On our robot's carriage, motor cables of up to 9 mm lie in an open channel, 54 wide and 16 deep, in the top of an aluminium plate. A gear rack slides across the channel at up to 2 m/s and must never catch a cable. Please design the piece that keeps them down there.

Datum: the plate's top face on the channel's centreline, under the middle of the beam that carries rack and rail; x along the channel, y across. The rack covers x = 94 to 118, and its underside is 4 above the plate. Beside it a guide rail covers x = 57.5 to 72.5, with its underside 13 above the plate. Both run along y. The beam always covers the channel, and its lowest edge is 26 above the plate. At one end of its travel the rack leaves the channel free: its end then stands at y = -64. Beside the channel, at x = 122 and y = ±39, the plate has two holes, 10 across, with sunk screws that hold its runner blocks. The only load is the cables' own spring. It has to come off when a cable is replaced. 300 a year.

Only 4 mm is free under the rack, so this is a flat piece of 2 mm 5052-H32 sheet, which leaves 2 mm of air. It is laser-cut, tumbled so that no edge cuts a cable, and anodised.

It is 84 long across the channel, so it lies on 15 mm of solid plate at each side. Along the channel it runs from x = 76 to 122. The rack's teeth reach to x = 118, so a sheet that ended at x = 114 would let 4 mm of them sweep over the open channel and catch a cable that rises there; this one ends 4 past the teeth. From x = 114 on it is a strip only 64 wide, to y = ±32: it still lies on 5 mm of plate at each side of the channel, and ends 2 short of the holes of the runner blocks' screws, so that a key reaches them with the cover on.

The screws decide the rest. An M4 button head is 2.2 high, and on top of the sheet it would touch the rack. Both screws therefore stand at x = 83, in the gap between rail and rack, where the head ends 7 short of the rack. At y = ±35 they go into solid plate beside the channel. To get a short hex key to them under the beam, run the rack to the end where it leaves the channel free, and lock the drive off. Two screws out, and the cables are free.

CAD program (build123d, mm):

```python
"""Cable cover. Keeps the cables down under the gear rack. The brief's datum, the plate's top face, lies at z = 63 here"""

import itertools
import math
from typing import NamedTuple
from build123d import *

X, Y, Z = Vector(1, 0, 0), Vector(0, 1, 0), Vector(0, 0, 1)
UP = (Align.CENTER, Align.CENTER, Align.MIN)


class Guide(NamedTuple):
    """A profile rail and its runner block."""
    rail_w: float
    rail_h: float
    waist: float
    screw: int
    sink: float
    height: float
    block_w: float
    block_l: float
    steel_l: float
    holes: tuple


CLEARANCE = {3: 3.4, 4: 4.5, 5: 5.5, 6: 6.6, 8: 9, 12: 13.5, 16: 17.5}
COUNTERBORE = {4: 8, 5: 10, 6: 11, 8: 15}
SUNK_HEAD = 2.24  # ISO 10642, times the thread
SHEET = 2
GUIDE_20 = Guide(20, 17.5, 14.6, 5, 8.5, 30, 44, 77.5, 50.5, (36, 32))
PAD_H = 8
CARRIAGE_T = 25
CARRIAGE_BOTTOM = PAD_H + GUIDE_20.height
CARRIAGE_TOP = CARRIAGE_BOTTOM + CARRIAGE_T
CABLE_WAY_W = 54
CABLE_COVER_X = (76, 114)
COVER_STRIP_X, COVER_STRIP_W = (108, 122), 64  # from inside the sheet to 4 past the rack's teeth, between the runner blocks' screws


def grid(xs, ys, zs):
    """All points of these coordinates; each is a number or a list."""
    return [Vector(p) for p in itertools.product(*(v if isinstance(v, (list, tuple)) else [v] for v in (xs, ys, zs)))]


def both(offset, middle=0):
    return middle - offset, middle + offset


def facing(points, way):
    return [Plane(p, z_dir=way).location for p in points]


def spot(place, *point):
    return (place * Pos(Vector(*point))).position


def heading(place, way):
    return spot(place, way) - place.position


class Screws(NamedTuple):
    """Screws of one size. seats: under their heads; out: the way their heads look; grip: from a seat to the tapped piece.

    The cover's screws go in with medium thread locker.
    """
    head: str
    d: int
    length: int
    grip: float
    out: Vector
    seats: list

    def on(self, *places):
        return self._replace(out=heading(places[0], self.out), seats=[spot(place, p) for place in places for p in self.seats])

    def within(self, place):
        return self.on(place.inverse())

    @property
    def name(self):
        return f"{self.head} screw M{self.d}x{self.length}"

    @property
    def mouths(self):
        return [p - self.out * self.grip for p in self.seats]


CABLE_COVER_SCREWS = Screws("Button", 4, 8, SHEET, Z, grid(CABLE_COVER_X[0] + 7, both(CABLE_WAY_W / 2 + 8), CARRIAGE_TOP + SHEET))
HOLES = []  # the hole table of the piece that is being built


def rod(points, way, d, length, mode=Mode.ADD):
    with Locations(*facing(points, way)):
        Cylinder(d / 2, length, align=UP, mode=mode)


def hole(points, way, d, depth, **kind):
    rod(points, way, d, depth, Mode.SUBTRACT)
    HOLES.extend(dict(at=Vector(p), way=way, d=d, depth=depth, **kind) for p in points)


def funnel(points, way, d, depth):
    """A 90 degree countersink, d across."""
    with Locations(*facing(points, way)):
        Cone(d / 2, d / 2 - depth, depth, align=UP, mode=Mode.SUBTRACT)


def clear(screws, thickness=0):
    """Clearance holes for these screws, counterbored where the piece is thicker than their grip."""
    sunk = max(thickness - screws.grip, 0)
    tops = [p + screws.out * sunk for p in screws.seats]
    cone = SUNK_HEAD * screws.d if screws.head == "Countersunk" else 0
    hole(tops, -screws.out, CLEARANCE[screws.d], screws.grip + sunk, through=True, sink=cone)
    if sunk:
        hole(tops, -screws.out, COUNTERBORE[screws.d], sunk, flat=True)
    if cone:
        funnel(tops, -screws.out, cone, (cone - screws.d) / 2)


def across(axis, at):
    """The sketch plane square to an axis; its coordinates are the other two, in alphabetical order."""
    return {"x": Plane.YZ.offset(at), "y": Plane.XZ.offset(-at), "z": Plane.XY.offset(at)}[axis]


def shape(points):
    """A polygon; a third number rounds that corner."""
    area = sum(a[0] * b[1] - b[0] * a[1] for a, b in zip(points, [*points[1:], points[0]]))
    with BuildSketch() as sketch:
        Polygon(*[p[:2] for p in (points if area > 0 else points[::-1])], align=None)
        for radius in {p[2] for p in points if len(p) > 2 and p[2]}:
            corners = [p[:2] for p in points if p[2:] == (radius,)]
            fillet([v for v in sketch.vertices() if any(math.dist((v.X, v.Y), c) < 1e-4 for c in corners)], radius)
    return sketch.sketch


def oblong(us, vs, r=0):
    return [(us[0], vs[0], r), (us[1], vs[0], r), (us[1], vs[1], r), (us[0], vs[1], r)]


def prism(axis, span, points, mode=Mode.ADD):
    extrude(across(axis, min(span)) * shape(points), amount=abs(span[1] - span[0]), dir={"x": X, "y": Y, "z": Z}[axis], mode=mode)


with BuildPart() as cover:
    prism("z", (CARRIAGE_TOP, CARRIAGE_TOP + SHEET), oblong(CABLE_COVER_X, both(CABLE_WAY_W / 2 + 15), 3))
    prism("z", (CARRIAGE_TOP, CARRIAGE_TOP + SHEET), oblong(COVER_STRIP_X, both(COVER_STRIP_W / 2), 3))
    clear(CABLE_COVER_SCREWS)

result = cover.part
```
